Inside a vacuum chamber, RF power has to get from a feedthrough in the ceiling down to a flexible strap.

- The feedthrough ends in a flat collar 8 mm below the ceiling, with a blind M5 hole 10 mm deep in its middle.
- The strap, 1 mm thick, is fixed 120 mm below the ceiling by an M4 x 8 screw from below; that screw is drilled through for venting.
- 600 W at 13.56 MHz.
- No closed pocket may trap gas, or it will leak into the vacuum for hours.
- The part is screwed in by hand from inside the chamber, where there is no room to swing a spanner.
- Fluorine and oxygen plasma; 12 a year.

The two faces are 112 mm apart, so that is the rod's length between shoulder and lower end. It is turned from 8 mm bar of 304, which stands the plasma bare.

The upper end has an M5 stud, 8 mm long, with a relief at the shoulder, so the rod's flat end and not the thread meets the collar and carries the current. The stud leaves 2 mm of blind hole above it, a gas trap. A 1.5 mm hole through the stud opens this pocket into a 3 mm cross hole, 5 mm below the shoulder.

That cross hole does a second job: a pin through it tightens the rod, so no flats are needed. The lower end is tapped M4, 12 mm deep, and vents through its drilled screw.

CAD program (OpenSCAD, mm):

```openscad
// RF rod, drawn upside down: z = 0 is the shoulder that meets the collar, and z runs from there to the strap's end.

$fn = 96;

VENT_HOLE = 1.5;
TOMMY_HOLE = 3;
WALL = 15;
STUD_L = 8;
TAPPED_L = 12;
TOMMY_Z = 5;
RELIEF = [3.7, 2];  // diameter and length, for an M5 stud
RF_ROD_D = 8;
RF_DROP = 120;
RF_COLLAR = [26, 5];
RF_BUSH_TIP = -WALL - 3;
RF_STUD_Z = [RF_BUSH_TIP - RF_COLLAR[1], 32];

d = RF_ROD_D;
high = WALL + RF_DROP + RF_STUD_Z[0];
thread = 4;
eps = 0.01;

module disc(d, zs) {
    translate([0, 0, zs[0]])
        cylinder(d = d, h = zs[1] - zs[0]);
}

// Runs down z from its shoulder, with a DIN 76 relief and a chamfer.
module threaded_stud(d = 5, long = STUD_L) {
    root = RELIEF[0];
    relief = RELIEF[1];
    rotate_extrude()
        polygon([
            [0, -long],
            [root / 2, -long],
            [d / 2, (d - root) / 2 - long],
            [d / 2, -relief],
            [root / 2, -relief],
            [root / 2, eps],
            [0, eps]
        ]);
}

module cross_hole(d, z, across) {
    translate([0, 0, z])
        rotate([90, 0, 0])
            cylinder(d = d, h = across + 2 * eps, center = true);
}

// The tapped hole under a stud is pumped through the stud and a hole for a tommy bar.
module stud_vent(across) {
    disc(VENT_HOLE, [-STUD_L - eps, TOMMY_Z]);
    cross_hole(TOMMY_HOLE, TOMMY_Z, across);
}

difference() {
    union() {
        disc(d, [0, high]);
        threaded_stud();
    }
    disc(thread, [high - TAPPED_L, high + eps]);
    stud_vent(d);
}
```
